Twelve robot cables, 5.4 to 7.2 mm thick, roll in a loop round a fixed pedestal while the column above turns through 310 degrees, and this part keeps them from climbing into the gap between pedestal and column. The column's lower rim is a flat ring at z = 208 mm, from 106.5 to 128 mm radius, with M5 threads 10 mm deep at 117 mm radius and at 106, -30 and -120 degrees; the pedestal inside it has a radius of 73.8 mm at z = 205. A fixed guard with an inner radius of 140 mm surrounds the loop up to z = 207, and the cables mustn't climb out over it either. Leave the way free for a cable clamp that hangs from the column at 122 degrees and 103 mm radius, and for the cables that rise from it toward the rear, at 180 degrees.

The gap to the pedestal matters most: it must be narrower than the thinnest cable, yet never rub. An inner radius of 78 mm leaves 4.2 mm, and a 5.4 mm cable can't enter.

The outer radius of 136 mm leaves 4 mm to the guard, so no cable can climb out there either. A ring that ended inside the column's rim would leave the loop open on its outer side: the gap from the rim to the guard is 12 mm, and any of the cables fits through. The rim backs the part where its three screws sit, and the outermost 8 mm and the innermost 28.5 mm stand free. The ring covers 242 degrees, from -130 to 112. The open remainder holds the clamp and the rising cables.

It carries only the push of the cables, so 3 mm aluminium sheet is enough and adds little height to the loop's roof. The shape is flat and is laser-cut without bends or tools. Its edges are brushed round, because cables slide along them, and it is anodised, as paint would wear through.

CAD program (OpenSCAD, mm):

```openscad
// Loop guide. Roofs the loop, so that it can't climb out along the pedestal or over the guard.

$fn = 96;
eps = 0.01;

CLEAR_5 = 5.5;
SKIRT_Z = 208;

LOOP_GUIDE_R = [78, 136];
LOOP_GUIDE_ARC = [-130, 112];
LOOP_GUIDE_THICK = 3;
LOOP_GUIDE_SCREWS_D = 234;
LOOP_GUIDE_SCREWS = [-106, 30, 120];


// Places on a circle, at the given angles.
module bolt_circle(d, angles) {
    for (a = angles)
        rotate(a) translate([d / 2, 0, 0]) children();
}


module guide() {
    difference() {
        rotate(LOOP_GUIDE_ARC[0])
            rotate_extrude(angle = LOOP_GUIDE_ARC[1] - LOOP_GUIDE_ARC[0], $fn = 360)
                translate([LOOP_GUIDE_R[0], SKIRT_Z - LOOP_GUIDE_THICK])
                    square([LOOP_GUIDE_R[1] - LOOP_GUIDE_R[0], LOOP_GUIDE_THICK]);

        translate([0, 0, SKIRT_Z]) rotate([180, 0, 0])
            bolt_circle(LOOP_GUIDE_SCREWS_D, LOOP_GUIDE_SCREWS)
                translate([0, 0, -eps])
                    cylinder(d = CLEAR_5, h = LOOP_GUIDE_THICK + 2 * eps);
    }
}

guide();
```
